Years after delivery a fitter must still be able to read which motor this is.
- The plate lies on a flat aluminium band on top of the motor, 74 mm wide between cooling fins, with about 150 mm free along it.
- Two drive pins, 2 mm across with 4 mm heads, hold it. They stand 68 mm apart along the band's centre line.
- Surroundings: coolant mist, chips, wiping with rags, a skin that may pass 100 °C.
- The pins grip at most 1 mm of sheet.
- 2,000 a year.

Adhesive film would lift on a hot, wet skin, so this is a metal plate for pins. Aluminium 5052 resists coolant and forms no corroding pair with the band beneath. It is laser cut, which needs no tool at this volume, and painted. A blank plate would tell no one which motor this is, so each motor's type, serial number and ratings are laser engraved through the dark paint into the bright metal, in letters at least 2 mm high, before the plate is pinned on; print on top of the paint could wear off under coolant and rags. The data differ from plate to plate, so the model leaves them out.

The sheet is 0.5 mm thick, stiff enough to lie flat between two pins and well within their grip. The length of 76 mm puts each pin 4 mm from the end, so its head lies wholly on the plate with 2 mm to spare. The width of 41 mm leaves room for several lines of data and stays clear of the fins. The holes are 2.2 mm, 0.2 mm over the pins, and the corners are rounded at 2 mm so that rags don't catch.

The model, in build123d:

```python
"""Rating plate. Each motor's data are laser engraved through the paint and not drawn."""

from build123d import *

RATING_L = 76
RATING_W = 41
RATING_T = 0.5
RATING_R = 2
RATING_PITCH = 68
PIN_D = 2
RATING_PINS = [(-RATING_PITCH / 2, 0), (RATING_PITCH / 2, 0)]
RATING_HOLE = PIN_D + 0.2

with BuildPart() as plate:
    with BuildSketch():
        RectangleRounded(RATING_L, RATING_W, RATING_R)
        with Locations(*RATING_PINS):
            Circle(RATING_HOLE / 2, mode=Mode.SUBTRACT)
    extrude(amount=RATING_T)

result = plate.part
```
